The cable panel of a wafer pre-aligner needs three identification and warning labels, stacked on its flat anodised face with their centres 22.5, 47.5 and 72.5 mm above the underside of the base and 73 mm left of the case's centre line. The panel's face begins 10 mm above that underside and 123.5 mm left of the centre line, and at this height its first opening lies 25.7 mm right of the centre line. They carry no load but are wiped with alcohol in a clean enclosure at 15 to 40 °C, and 900 are needed a year.

Each label is a plain rectangle of self-adhesive polyester, 57.5 x 24 mm and 0.2 mm thick. Polyester stands alcohol, and adhesive needs no holes in the panel.

The height follows from the stack. At 25 mm centres, 24 mm leaves a 1 mm gap between neighbours, and the lowest label ends 0.5 mm above the panel's edge. The width ends 21.75 mm inside the panel's left edge and well short of the first opening.

One size serves all three texts. At 900 a year they are laser-cut, so no cutting die has to be paid for.

The model, in OpenSCAD:

```openscad
// Label, lying face up and centred on the origin: x runs across the panel, y up it, and z = 0 is the adhesive back.

$fn = 96;

LABEL = [57.5, 24];
LABEL_T = 0.2;

module pad(size, zs, at = [0, 0]) {
    translate([at[0] - size[0] / 2, at[1] - size[1] / 2, zs[0]])
        cube([size[0], size[1], zs[1] - zs[0]]);
}

pad(LABEL, [0, LABEL_T]);
```
